- Needed: 100,000 a year, to close the tail of a small quadcopter behind its battery. It opens by hand, swings down and stays attached.
- Datum: y toward the nose, z up from the floor, x from the middle.
- Opening: half width 13.8 at z 3, 14.6 at z 18, 14.1 at z 32; behind y -41.
- Skin on the centre line (y, z): (-41, 4.8), (-52, 10), (-55, 18), (-53.2, 28.5), (-50.8, 34.5).
- Hinge: a 1.5 mm pin at y -41.2, z 4.9, in two 3.6 mm round lugs from x ±3.95 to ±8.
- Catch: three ribs above z 32, front ends at y -49, within x ±5. Stops at x ±10.5, rear faces at y -48.25, above z 30.7.
- The pack's rear face must be held at y -39, z 10 to 23.6, against a 3 N push.
- Plugs fill x ±11.5, y -48.2 to -44.2, z 18.4 to 24.8, and x -6.1 to 3.7, y -50.1 to -42.6, z 11.6 to 15.6.

A separate latch would add a part to lose, so I mould panel, knuckle and spring latch together in ABS.

The panel follows the tail with a 1.1 mm wall and 0.2 mm of play at its sides. Its knuckle is 7.6 mm long, with a 1.7 mm bore that turns freely on the pin. Two cross-shaped fingers at x ±9, z 16 pass beside and below the plugs and hold the pack. Its 3 N push, 11.1 mm above the hinge, asks only 3 x 11.1 / 27.4 = 1.2 N of the hook.

The latch is a hairpin: two legs 2 mm apart, the upper one 14 mm wide and 1.05 mm thick. Its square hook overlaps the catch by 0.7 mm. Pressing the tab outside by 6° lowers it by 1.0 mm.

The mould pulls along y, and a blade forms the gap between the legs. They narrow by 3.5° a side toward their bend, so that the blade shuts on leaning faces and doesn't scrape.

CAD program (build123d, mm):

```python
"""Battery door."""

import math
from functools import cache
from build123d import *

SEAM = 18  # the shells meet in this plane
WALL = 1.1
DRAFT = 0.6  # ribs, bosses and bores
SHUT_OFF = 3.5  # lean of the edges along which a mould's halves shut on each other
HULL_PLAN = [(0, 57), (9, 55.4), (17.6, 51.2), (22.4, 45.4), (24.7, 37), (26, 25), (26.6, 10), (26.1, -5), (24.8, -20), (23, -32), (20.6, -41.5), (16.4, -49), (9, -53.7), (0, -55)]
HULL_LEVELS = [(SEAM, 57, -55, 26.6, 0), (23, 56.2, -54.5, 26.2, 0.02), (28.5, 52.8, -53.2, 25.2, 0.06), (34.5, 46.3, -50.8, 23.2, 0.11), (41, 37.5, -47, 19.9, 0.15), (48, 27, -41.5, 15.6, 0.18)]
BELLY_LEVELS = [(SEAM, 57, -55, 26.6, 0), (14, 56.4, -54.3, 25.6, 0), (10, 54, -52, 22.4, 0), (7, 47.5, -48, 17.8, 0), (4.8, 37, -41, 12.6, 0), (3, 26.5, -32.5, 8, 0)]
CANOPY_PLAN = [(0, 41.5), (3, 40), (8.6, 34), (12.6, 23), (14, 8), (14, -8), (13.6, -22), (12.2, -33), (7.6, -41.6), (0, -44.5)]
CANOPY_LEVELS = [(33, 42.5, -46, 15.6, 0), (41, 40.5, -44.8, 14.4, 0), (49, 38.5, -43.6, 13.2, 0)]
FIT = 0.15  # between mouldings
DOOR_OPENING = [(13.8, 3), (14.6, SEAM), (14.1, 32)]  # x, z
LINTEL = DOOR_OPENING[-1][1]
HINGE_Y, HINGE_Z, HINGE_D, HINGE_PIN_D, HINGE_HALF, KNUCKLE_HALF = -41.2, 4.9, 3.6, 1.5, 8, 3.8
TONGUE_W = 14
TONGUE_T = 1.05
TONGUE_TOP = LINTEL - 0.25
TONGUE_GAP = 2
TONGUE_TAB, TONGUE_TAB_R, TONGUE_ROOT, HOOK_W, CATCH_Y, CATCH = -54, 22, -39, 11, -49, 0.7
NOTCH_ROOM = 0.65  # either side of the tongue, at its hook
DOOR_FINGER = (9, 16, 4.6, 3)  # x, z, wide, high
RIB = 0.95
BATTERY_L = 60
BATTERY_Y = -9
BATTERY_BACK = BATTERY_Y - BATTERY_L / 2


def slope(degrees):
    return math.tan(math.radians(degrees))


def left_and_right(half):
    """A closed outline from its half at positive x."""
    return half + [(-x, y) for x, y in half[::-1] if x]


def prism(outline, plane, depth, taper=0):
    with BuildPart() as block:
        with BuildSketch(plane):
            with BuildLine():
                Polyline(outline, close=True)
            make_face()
        extrude(amount=abs(depth), dir=plane.z_dir * math.copysign(1, depth), taper=taper)
    return block.part


def rib(at, size, free, root, draft=DRAFT):
    """A drafted rib: size in x and y at the height free, growing toward root."""
    high = abs(root - free)
    grow = high * slope(draft)
    with BuildPart() as wall:
        with Locations(Pos(*at, (free + root) / 2) * Rot(math.copysign(90, free - root), 0, 0)):
            Wedge(size[0] + 2 * grow, high, size[1] + 2 * grow, grow, grow, size[0] + grow, size[1] + grow)
    return wall.part


def pin(at, d, low, high):
    with BuildPart() as round_bar:
        with Locations((*at, (low + high) / 2)):
            Cylinder(d / 2, high - low)
    return round_bar.part


@cache
def swell(part, wall=0.0):
    """A smooth body through one outline at several heights. With a wall, the room inside; its last level is then a floor."""
    plan, levels = {"hull": (HULL_PLAN, HULL_LEVELS), "belly": (HULL_PLAN, BELLY_LEVELS), "canopy": (CANOPY_PLAN, CANOPY_LEVELS)}[part]
    start = len(plan) // 2
    outline = plan[start::-1] + [(-x, y) for x, y in plan[1:-1]] + plan[:start:-1]
    front, back, widest = plan[0][1], plan[-1][1], max(x for x, _ in plan)
    rings = [[Vector(x * half / widest * (1 - taper * max(y, 0) / front), tail + (y - back) * (nose - tail) / (front - back), z) for x, y in outline] for z, nose, tail, half, taper in levels]
    steps = [0.0]
    for a, b in zip(outline, outline[1:] + outline[:1]):
        steps.append(steps[-1] + math.dist(a, b))
    up = math.copysign(1, levels[-1][0] - levels[0][0])
    sections = []
    for k, ring in enumerate(rings):
        if wall:
            below, above = rings[max(k - 1, 0)], rings[min(k + 1, len(rings) - 1)]
            normals = [(ring[(i + 1) % len(ring)] - ring[i - 1]).cross((above[i] - below[i]) * up).normalized() for i in range(len(ring))]
            if k == 0:
                normals = [Vector(n.X, n.Y).normalized() for n in normals]
            lift = 0 if k == 0 else -wall * up if k == len(rings) - 1 else -wall * sum(n.Z for n in normals) / len(normals)
            ring = [p + Vector(0, 0, lift) - Vector(n.X, n.Y) * ((wall + lift * n.Z) / (1 - n.Z**2)) for p, n in zip(ring, normals)]
        sections.append(Face(Wire([Edge.make_spline(ring, periodic=True, parameters=steps)])))
    with BuildPart() as body:
        loft(sections)
    return body.part


def hollowed(body, room):
    """A half shell: the faces of the body and of the room in it, closed by the rim between them."""
    at_seam = lambda face: face.geom_type == GeomType.PLANE and abs(face.center().Z - SEAM) < 1e-4 and abs(face.normal_at().Z) > 0.99
    rim = body.faces().filter_by(at_seam)[0].cut(*room.faces().filter_by(at_seam))
    return Solid(Shell([face for face in body.faces() + room.faces() if not at_seam(face)] + rim.faces()))


def door_opening(inset=0.0, front=HINGE_Y + 0.2):
    low, mid, top = DOOR_OPENING
    return prism(left_and_right([(low[0] - inset, low[1]), (mid[0] - inset, mid[1]), (top[0] - inset, top[1] - inset)]), Plane.XZ.offset(-front), 20)


def barrel(d, start, end):
    """A round on the door's hinge axis."""
    with BuildPart() as knuckle:
        with BuildSketch(Plane.YZ.offset(start)):
            with Locations((HINGE_Y, HINGE_Z)):
                Circle(d / 2)
        extrude(amount=end - start)
    return knuckle.part


def across(outline, wide):
    """A prism along x from its outline (y, z)."""
    return prism(outline, Plane.YZ.offset(-wide / 2), wide)


def latch_plan(tail_half, hook_half):
    """Seen from above, with these half widths behind the hook. From there on both legs narrow toward their bend."""
    hook, nose, half = CATCH_Y + FIT, TONGUE_ROOT + TONGUE_T + 1, TONGUE_W / 2
    step = [(hook_half, hook)] if hook_half > half else []
    outline = [(tail_half, HULL_PLAN[-1][1] - 2), *step, (half, hook), (half - (nose - hook) * slope(SHUT_OFF), nose)]
    return prism(left_and_right(outline), Plane.XY.offset(LINTEL - 6), 10)


def notch_plan():
    half = TONGUE_W / 2 + NOTCH_ROOM
    return latch_plan(half + (CATCH_Y + FIT - HULL_PLAN[-1][1] + 2) * slope(SHUT_OFF), half)


def under_tongue(y):
    return (y, TONGUE_TOP - TONGUE_T + (TONGUE_ROOT - y) * slope(DRAFT))


def latch_notch():
    # The tab comes out through it; it runs on between the latch's legs, flush with their sides
    tail, hook, floor = HULL_PLAN[-1][1] - 2, CATCH_Y + FIT, TONGUE_TOP - TONGUE_T - TONGUE_GAP
    with BuildPart() as notch:
        add(across([(tail, floor - 0.2), (TONGUE_ROOT, floor), under_tongue(TONGUE_ROOT), under_tongue(hook), (hook, LINTEL + 2), (tail, LINTEL + 2.5)], 2 * TONGUE_W))
        add(notch_plan(), mode=Mode.INTERSECT)
    return notch.part


def latch_legs():
    """The lower leg, which grows from the door; and the tongue with its bend and hook."""
    tail, hook, under, half = HULL_PLAN[-1][1], CATCH_Y + FIT, TONGUE_TOP - TONGUE_T, TONGUE_W / 2
    floor, nose = under - TONGUE_GAP, TONGUE_ROOT + TONGUE_T
    lower = across([(tail, floor - TONGUE_T - 0.2), (TONGUE_ROOT, floor - TONGUE_T), (TONGUE_ROOT, floor + 0.3), (tail, floor + 0.3)], 2 * TONGUE_W) & notch_plan() & swell("hull", WALL / 2)
    tab_end = pin((0, TONGUE_TAB + TONGUE_TAB_R + 0.02), 2 * TONGUE_TAB_R, SEAM, LINTEL)  # it follows the tail's curve
    with BuildPart() as tongue:
        add(across([under_tongue(TONGUE_TAB), under_tongue(TONGUE_ROOT), (TONGUE_ROOT, floor - TONGUE_T), (nose - 0.6, floor - TONGUE_T + 0.02), (nose, floor - 0.4), (nose, under + 0.4), (nose - 0.6, TONGUE_TOP - 0.02),
                    (hook, TONGUE_TOP + 0.1), (TONGUE_TAB, TONGUE_TOP + 0.03)], 2 * TONGUE_W) & latch_plan(half - 0.25, half) & tab_end)
        add(across([(hook, under + 0.5), (hook + 2.6, under + 0.5), (hook + 2.6, TONGUE_TOP), (hook + 0.5, LINTEL + CATCH), (hook, LINTEL + CATCH)], HOOK_W))
    return lower, tongue.part


def door_fittings():
    # Knuckle with two ribs, and two cross-shaped fingers against which the pack is pressed
    tail, crown = HULL_PLAN[-1][1], HINGE_Z + HINGE_D / 2
    finger_x, finger_z, finger_w, finger_h = DOOR_FINGER
    with BuildPart() as fittings:
        add(barrel(HINGE_D, -KNUCKLE_HALF, KNUCKLE_HALF))
        add(across([(HINGE_Y, HINGE_Z), (HINGE_Y, crown + 0.05), (HINGE_Y - 4.5, crown + 0.15), (HINGE_Y - 2, HINGE_Z + 0.8)], 2 * KNUCKLE_HALF))
        for x, z, size, front in ((finger_x, finger_z, (WALL, finger_h), BATTERY_BACK), (finger_x, finger_z, (finger_w, RIB), BATTERY_BACK), (KNUCKLE_HALF - 0.8, crown + 0.9, (WALL, 4.2), HINGE_Y)):
            add([(Pos(side * x, 0, z) * Rot(-90, 0, 0) * rib((0, 0), size, front, tail)) & swell("belly", WALL / 2) for side in (1, -1)])
    return fittings.part


def lug_reliefs():
    reach = HINGE_D / 2 + 0.35
    outline = [(HINGE_Y + reach, 2), (HINGE_Y + reach, 9), (HINGE_Y - reach + 0.8, 9), (HINGE_Y - reach, HINGE_Z + 0.8), (HINGE_Y - reach, 2)]
    return [prism(outline, Plane.YZ.offset(side * KNUCKLE_HALF), side * (HINGE_HALF + 0.25 - KNUCKLE_HALF)) for side in (1, -1)]


def door_bore():
    return barrel(HINGE_PIN_D + 0.2, -KNUCKLE_HALF, KNUCKLE_HALF)


def door_panel(part):
    """The door above or below the seam; its sides are chamfered on the inside."""
    with BuildPart() as panel:
        add(hollowed(swell(part), swell(part, WALL)))
        add(door_opening(0.2, HINGE_Y), mode=Mode.INTERSECT)
        sides = panel.faces().filter_by(GeomType.PLANE).filter_by(lambda face: abs(face.normal_at().X) > 0.9)
        chamfer([face.edges().sort_by(SortBy.LENGTH)[-2:].sort_by(Axis.Y)[-1] for face in sides], 0.7)
    return panel.part


lower_leg, tongue = latch_legs()
with BuildPart() as door:
    add([door_panel("hull"), door_panel("belly"), lower_leg])
    add([*lug_reliefs(), latch_notch()], mode=Mode.SUBTRACT)
    add([door_fittings(), tongue])
    add(door_bore(), mode=Mode.SUBTRACT)

result = door.part
```
